This beam runs along the left side of a rail-mounted trolley that carries a column with a long boom. Take x from the beam's mid-plane (positive inward), y along the track from the column axis, and z up from its underside.

- Five cross beams, 80 wide and 160 high, are welded on at x = 40, centred at y = −985, −555, −130, 130 and 755. Two stubs of that section meet x = −40 at y = ±130.
- The column's seat and a 2 mm deck lie at z = 160. The deck takes M8 screws at x = 0, y = −330, 300 and 740.
- Wheel bearings hang from z = 0 at y = −450 and 620.
- A gearbox bracket takes three M8 screws at x = 40, y = 575, 620 and 665, z = 92.4.

About 13 kN comes down near y = 0. Stay within y = −1,070 and 810. We need 12 a year, for a dry hall.

The neighbours ask for flat faces 80 mm apart and 160 mm high, so a standard 160 × 80 hollow section in S235 does the job sawn to length, and it welds readily. I cut it 1,820 long, from y = −1,025 to 795, flush with the outer faces of the end cross beams.

Between the wheel bearings, 13 kN at y = 0 gives 13 × 0.45 × 0.62 / 1.07 = 3.4 kN·m. With a section modulus of 134 cm³ that is 25 MPa, so strength isn't what sets the 8 mm wall. The threads are: the wall gives an M8 screw a full diameter of engagement without nuts inside a closed tube.

There are three M8 holes in the top wall for the deck and three in the inner wall for the gearbox bracket. They are tapped once the frame is welded, so that weld shrinkage doesn't shift them.

The part in CadQuery (millimetres):

```python
"""Left member."""

import cadquery as cq


def grid(us, vs):
    return [(u, v) for u in us for v in vs]


def pair(half, middle=0):
    return middle - half, middle + half


WHEEL_D = 200
WHEEL_W = 50
HUB_L = 25
GAUGE, LEFT_WHEEL_X = 1200, -100
AXLE_Y = (-450, 620)
AXLE_Z = WHEEL_D / 2
TRACK_X = LEFT_WHEEL_X + GAUGE / 2
PILLOW_H = 47.6
PILLOW_W = 50
PAD_T = 20
TORQUE_SPOTS = grid((-45, 0, 45), [160])
RHS_W, RHS_H, RHS_WALL, RHS_R = 80, 160, 8, 12
FRAME_Z = AXLE_Z + PILLOW_H + PAD_T
SIDE_X = pair(GAUGE / 2 - WHEEL_W / 2 - HUB_L - PILLOW_W / 2, TRACK_X)
COLUMN_MEMBER_Y = pair(130)
CABINET_MEMBER_Y = (-985, -555)
CROSS_Y = (*CABINET_MEMBER_Y, *COLUMN_MEMBER_Y, 755)
SIDE_Y = (CROSS_Y[0] - RHS_W / 2, CROSS_Y[-1] + RHS_W / 2)
DECK_SPOTS = grid(SIDE_X, (-330, 300, 740))


def around(spot, offsets):
    return [(spot[0] + u, spot[1] + v) for u, v in offsets]


def bar(width, height, r):
    """A round-cornered bar along y, as long as the member."""
    return (
        cq.Workplane("XZ", origin=(0, SIDE_Y[1], RHS_H / 2))
        .rect(width, height)
        .extrude(SIDE_Y[1] - SIDE_Y[0])
        .edges("|Y")
        .fillet(r)
    )


part = bar(RHS_W, RHS_H, RHS_R).cut(
    bar(RHS_W - 2 * RHS_WALL, RHS_H - 2 * RHS_WALL, RHS_R - RHS_WALL)
)

deck_holes = (
    cq.Workplane("XY", origin=(0, 0, RHS_H))
    .pushPoints([(0, y) for x, y in DECK_SPOTS if x == SIDE_X[0]])
    .circle(8 / 2)
    .extrude(-RHS_WALL)
)
torque_holes = (
    cq.Workplane("YZ", origin=(RHS_W / 2, 0, 0))
    .pushPoints(around((AXLE_Y[1], AXLE_Z - FRAME_Z), TORQUE_SPOTS))
    .circle(8 / 2)
    .extrude(-RHS_WALL)
)

result = part.cut(deck_holes).cut(torque_holes)
```
